Design the sliding cutter of a hand punch: 3.28 to 3.38 mm holes in 0.4 mm mild steel, at 1,440 N. Distances run along its axis from the front face of its guide.

- Guide: 6.00 mm bore, 20 mm long, behind the face.
- Die: cutting edge 11 mm ahead. Its bore is 3.40 mm for 1.5 mm, then wider; each slug must be pushed past that length.
- Drive: a 17 mm roller, 7.2 mm wide, pushes from behind. Its centre is 50.8 mm behind the face and 1.3 mm off the axis when shut, 65.4 and 8.3 mm when open.
- Return: two fingers, 7.4 mm apart and 16 mm over their outsides, pull it back. Fully open, they bear 52.7 mm behind the face.

Fully open, the tip must be behind the face, so that the sheet comes off. It runs with a drop of oil at most. Quantity is 6,000 a year.

Length comes first. Shut, the roller's front is 50.8 − 8.5 = 42.3 mm behind the face. Adding 11 mm to the die and 2.2 mm of entry makes 55.5 mm. Open, the tip then sits over 1 mm behind the face.

The 3.32 mm point gives the hole size and 0.04 mm a side in the die. Only 6 mm of it is thin, and a blended neck leads to the 5.99 mm shank, which has 0.01 mm of play in the guide. Two 12° bevels form a ridge across the tip. They shear the sheet gradually, and being symmetrical they don't push the point aside.

The 13 mm head reaches over the 7.4 mm gap onto both fingers. At 4 mm thick it keeps about 0.5 mm of play between fingers and roller when open. A 0.6 mm radius joins it to the shank.

Edge and head both need hardness, so it is tool steel O1, turned, hardened to about 59 HRC, ground and blackened.

The model, in OpenSCAD:

```openscad
// Punch. Along z, from the back of the head.

$fn = 96;

BUSH_BORE = 6;
LAND_D = 3.4;
// the close guide keeps the point off the die's edge
POINT_D = LAND_D - 0.08;
SHANK_D = BUSH_BORE - 0.01;
PUNCH_L = 55.5;  // fully open, the point sinks into the guide boss, which strips the sheet
POINT_L = 6;
NECK_L = 1.5;
NECK_R = 2;
SHEAR = 12;
HEAD_D = 13;
HEAD_T = 4;
HEAD_EDGE = 0.5;
HEAD_LIP = 0.3;
HEAD_ROOT = 0.6;

neck = PUNCH_L - POINT_L;
drop = POINT_D * tan(SHEAR);

function xy(c) = [c[0], c[1]];
function unit(v) = v / norm(v);

// The arc of radius r that rounds corner p between its neighbours a and b.
function fillet(a, p, b, r) =
    let (
        u = unit(a - p),
        v = unit(b - p),
        half = acos(u * v) / 2,
        centre = p + unit(u + v) * r / sin(half),
        start = p + u * r / tan(half) - centre,
        from = atan2(start[1], start[0]),
        sweep = sign(cross(v, u)) * (180 - 2 * half),
        steps = ceil($fn * abs(sweep) / 360)
    )
    [for (i = [0 : steps])
        let (angle = from + sweep * i / steps)
        centre + r * [cos(angle), sin(angle)]];

// A polygon, anticlockwise, from corners [x, y] or [x, y, radius].
module rounded(corners) {
    n = len(corners);
    polygon([for (i = [0 : n - 1])
        let (c = corners[i])
        each len(c) == 3
            ? fillet(xy(corners[(i + n - 1) % n]), xy(c), xy(corners[(i + 1) % n]), c[2])
            : [c]]);
}

module profile() {
    rounded([
        [0, 0],
        [HEAD_D / 2, 0, HEAD_EDGE],
        [HEAD_D / 2, HEAD_T, HEAD_LIP],
        [SHANK_D / 2, HEAD_T, HEAD_ROOT],
        [SHANK_D / 2, neck - NECK_L],
        [POINT_D / 2, neck, NECK_R],
        [POINT_D / 2, PUNCH_L],
        [0, PUNCH_L]
    ]);
}

module punch() {
    rotate_extrude() profile();
}

// two bevels shear the sheet without pushing the point aside
module bevels() {
    rotate([90, 0, 0])
        linear_extrude(2 * POINT_D, center = true)
            polygon([
                [-POINT_D, PUNCH_L - drop],
                [0, PUNCH_L],
                [POINT_D, PUNCH_L - drop],
                [POINT_D, PUNCH_L + 1],
                [-POINT_D, PUNCH_L + 1]
            ]);
}

difference() {
    punch();
    bevels();
}
```
